If the robot's waist overruns ±170°, something fixed has to catch the turret between 171° and 173°. That is this part.

Heights are from the base's underside, radii from the waist axis. The part mounts on a flat vertical face at x = 145 mm, with four M12 threads 40 mm apart across and 32 mm up, centred at height 89. The turret's dog hangs on the opposite side at zero. Its tongue is 24 mm wide, covers radii 148 to 168, and ends at height 123. The turret's skirt, 141 mm in radius, starts at height 134.

The dog is meant to bend first. It yields at up to 28 kN sideways, and this part must not. Two shifts, welding dust. 150 a year.

One flat profile does the job, so it is plasma-cut from 30 mm S355 plate, drilled and painted.

The lower part is a 70 × 62 mm pad round the four M12 holes. A horn 20 mm wide rises from it to height 143, which gives 20 mm of overlap with the tongue. Half the horn and half the tongue make 22 mm; at the tongue's inner radius of 148 mm that is 8.5°, so they touch at 171.5°.

The 30 mm thickness covers radii 145 to 175, the whole tongue, and stays 4 mm outside the skirt.

The horn's root is at height 120. In the worst case the force acts at its tip: 28 kN × 23 mm = 644 N m. The section's full plastic moment is 30 × 20² / 4 × 345 = 1,035 N m, so the dog gives way first.

But the horn must not yield at all, and that sets the thickness. In 25 mm plate its surface would begin to at 25 × 20² / 6 × 345 = 575 N m, or 25 kN, and miss the 28 kN by 11%. In 30 mm plate it bears 30 × 20² / 6 × 345 = 690 N m, or 30 kN. The four M12 screws are 50 mm long, and so reach 20 mm into the base.

The model, in CadQuery:

```python
"""Stop block. Its horn stands up beside the turret's skirt, in the way of the dog's tongue.

The origin is the middle of the four holes, on the mounting face (height 89, x = 145): y points up, and z away from the waist axis.
"""

import cadquery as cq

CLEARANCE = {2.5: 2.9, 3: 3.4, 4: 4.5, 5: 5.5, 6: 6.6, 8: 9, 10: 11, 12: 13.5, 16: 17.5}  # ISO 273 medium
BLOCK_Z = 89
BLOCK_T = 30  # keeps the horn from yielding at the dog's 28 kN
BLOCK = (70, 62)
BLOCK_SCREWS = (40, 32)
HORN_W = 20
HORN_TOP = 143

horn_h = HORN_TOP - BLOCK_Z
horn = cq.Workplane("XY").moveTo(0, horn_h / 2).rect(HORN_W, horn_h).extrude(BLOCK_T)

result = (
    cq.Workplane("XY")
    .rect(*BLOCK)
    .extrude(BLOCK_T)
    .union(horn)
    .edges("|Z and (not (<X or >X or >Y))")
    .fillet(3)
    .edges("|Z and >Y")
    .fillet(2)
    .edges("|Z and (<X or >X)")
    .fillet(5)
    .faces(">Z")
    .workplane(origin=(0, 0, 0))
    .rarray(*BLOCK_SCREWS, 2, 2)
    .hole(CLEARANCE[12])
)
```
